One lead of a memory chip is joined to a circuit board by this part, which must press on the lead and give way as the chip slides down past it. Datum: the tail hole's axis at the board's top face; mm.

- Chip lead: its face stands 0.15 to 0.27 toward the chip, around z 13.6. Press it with 0.3 to 1 N.
- The chip comes from above and must find its own way in.
- Base: slot 0.3 x 1.4 from z 1.7 to 4, widening to 0.7 x 1.65 above z 4.6; deck at z 6.1. The part is pressed in from above and must stop at the deck.
- Board: 1.6 thick, hole 0.7.
- Frame: slot 0.9 wide, open 3.1 outward at the top, z 16.2.
- Adjacent heads at 1.27 pitch. The roots are staggered: those next to this one lie 1.6 toward the chip, and those in its own row are 2.54 apart.
- 0.5 A, 105 °C, 10,000 insertions.
- Nothing can be hardened after forming.
- 80,000 a year.

With no hardening after forming, the spring must come from the strip itself: 0.3 mm phosphor bronze, stamped and bent in a progressive die, then plated with nickel and gold. Every bend has a 0.6 mm inside radius, two thicknesses.

The leaf rises straight from its root and leans in to a nose 0.9 mm toward the chip, so a lead pushes it back 0.63 to 0.76 mm. It bends over 9.6 mm, from the grip at z 4 to the nose at z 13.6, and I estimate 0.6 to 0.7 N. Above the nose a lead-in slopes outward to a tapered tip.

The leaf narrows from 1.25 to 0.65 mm to even out the strain. The stress where it reaches 0.65 mm is 0.7 × 4.7 / (0.65 × 0.3² / 6) = 340 MPa.

A 2 mm collar lands on the deck, and its ears take the press tool. Two pairs of barbs, 0.06 mm a side, hold the shank. The 0.4 mm tail reaches 1.4 mm through the board.

CAD program (FreeCAD, mm):

```python
"""Outer contact. x runs away from the chip, and the tail hole's axis is at x 1; z 0 is the board's top face."""

import FreeCAD as App
import Part
from FreeCAD import Vector
from math import copysign, cos, radians, sin, tan

LEAD = 0.3
TOP_Z = 16.2
BOTTOM_Z = 1.7
SLOT_U = 4.1
DECK_Z = 6.1
STRIP_T, HEAD_W, TIP_W, TIP_L, TIP_R = 0.3, 0.65, 0.45, 0.8, 0.2
BEND_R = 0.6  # two thicknesses, the least for this strip
NECK_U, NECK_Z = 1, 11.9
HEAD_BENDS = [(30, 1.1), (-50, 1), (-65, 0.9)]  # degrees toward the chip, and the straight that follows
OUTER_U = NECK_U
CRANK_Z = 6.9
CRANK_ANGLE = 45
COLLAR_W = 2
COLLAR_H = 0.6
STEM_W = 1.25
STEM_R = 0.15
WAIST_Z = 8.9
SHANK_W = 1.4
BITE = 0.06
BARBS_Z = (2.5, 3.3)
TAIL_W = 0.4
TAIL_Z = -3
COLLAR_Z = DECK_Z + COLLAR_H
PATH_R = BEND_R + STRIP_T / 2


def contact_edge(waist, top):
    """One edge of a contact, as (half width, z, corner radius): tail, barbed shank, collar and tapered leaf.
    The press tool bears on the collar's ears until they land on the deck."""
    shank = SHANK_W / 2
    barbs = [corner for z in BARBS_Z for corner in [(shank - BITE, z - 2 * LEAD, 0), (shank + BITE, z, 0), (shank, z, 0)]]
    return [(STRIP_T / 2, TAIL_Z, 0), (TAIL_W / 2, TAIL_Z + LEAD, 0), (TAIL_W / 2, BOTTOM_Z - LEAD, 0), *barbs,
            (shank, DECK_Z, STEM_R), (COLLAR_W / 2, DECK_Z, 0), (COLLAR_W / 2, COLLAR_Z, 0), (STEM_W / 2, COLLAR_Z, STEM_R),
            (HEAD_W / 2, waist, 0), (HEAD_W / 2, top, 0)]


def leaf_path(row):
    """The height of a contact's first bend, and its bends. Contacts rooted nearer the chip are cranked out to the neck; this one rises straight to it."""
    if row == NECK_U:
        return NECK_Z, HEAD_BENDS
    turn = radians(CRANK_ANGLE)
    slant = (NECK_U - row - 2 * PATH_R * (1 - cos(turn))) / sin(turn)
    neck = NECK_Z - CRANK_Z - 2 * PATH_R * sin(turn) - slant * cos(turn)
    return CRANK_Z, [(-CRANK_ANGLE, slant), (CRANK_ANGLE, neck), *HEAD_BENDS]


def rounded_face(corners):
    """The face inside a closed outline of (point, corner radius)."""
    bends = []
    for i, (point, radius) in enumerate(corners):
        if not radius:
            bends.append((point, point, point))
            continue
        back = (corners[i - 1][0] - point).normalize()
        ahead = (corners[(i + 1) % len(corners)][0] - point).normalize()
        half = back.getAngle(ahead) / 2
        reach = radius / tan(half)
        middle = point + (back + ahead).normalize() * (radius / sin(half) - radius)
        bends.append((point + back * reach, middle, point + ahead * reach))
    edges = []
    for i, (start, middle, stop) in enumerate(bends):
        edges.append(Part.makeLine(bends[i - 1][2], start))
        if corners[i][1]:
            edges.append(Part.Arc(start, middle, stop).toShape())
    return Part.Face(Part.Wire(edges))


row = OUTER_U

first, bends = leaf_path(row)

# The bent strip: straight leaf, nose and lead-in
sides = (-STRIP_T / 2, STRIP_T / 2)
end, way, left = Vector(row, 0, first), Vector(0, 0, 1), Vector(-1, 0, 0)
tail = Vector(row, 0, TAIL_Z)
tail_edge = Part.makeLine(tail + left * sides[0], tail + left * sides[1])
right_edges, left_edges = [[Part.makeLine(tail + left * side, end + left * side)] for side in sides]
for angle, straight in bends:
    centre = end + left * copysign(PATH_R, angle)
    half_turn = App.Rotation(Vector(0, -1, 0), angle / 2)
    turn = App.Rotation(Vector(0, -1, 0), angle)
    way = turn.multVec(way)
    for side, edges in zip(sides, (right_edges, left_edges)):
        start = end + left * side
        middle = centre + half_turn.multVec(start - centre)
        stop = centre + turn.multVec(start - centre)
        edges.append(Part.Arc(start, middle, stop).toShape())
        edges.append(Part.makeLine(stop, stop + way * straight))
    end = centre + turn.multVec(end - centre) + way * straight
    left = turn.multVec(left)
end_edge = Part.makeLine(end + left * sides[0], end + left * sides[1])
strip = Part.Face(Part.Wire([tail_edge, *right_edges, end_edge, *reversed(left_edges)]))
strip = strip.translated(Vector(0, -COLLAR_W, 0)).extrude(Vector(0, 2 * COLLAR_W, 0))

# Its outline, and the tapered tip
edge = contact_edge(WAIST_Z, TOP_Z)
points = edge + [(-half, *rest) for half, *rest in reversed(edge)]
front = rounded_face([(Vector(-SLOT_U, y, z), radius) for y, z, radius in points])
contact = strip.common(front.extrude(Vector(2 * SLOT_U, 0, 0)))

tip = rounded_face([
    (Vector(-TIP_L, -HEAD_W / 2, -STRIP_T), 0),
    (Vector(0, -TIP_W / 2, -STRIP_T), TIP_R),
    (Vector(0, TIP_W / 2, -STRIP_T), TIP_R),
    (Vector(-TIP_L, HEAD_W / 2, -STRIP_T), 0),
]).extrude(Vector(0, 0, 2 * STRIP_T))
waste = Part.makeBox(2 * TIP_L, 2 * HEAD_W, 2 * STRIP_T, Vector(-TIP_L, -HEAD_W, -STRIP_T)).cut(tip)
across = Vector(0, 1, 0)
waste.Placement = App.Placement(end, App.Rotation(way, across, way.cross(across), "XYZ"))

result = contact.cut(waste).removeSplitter()
Part.show(result)
```
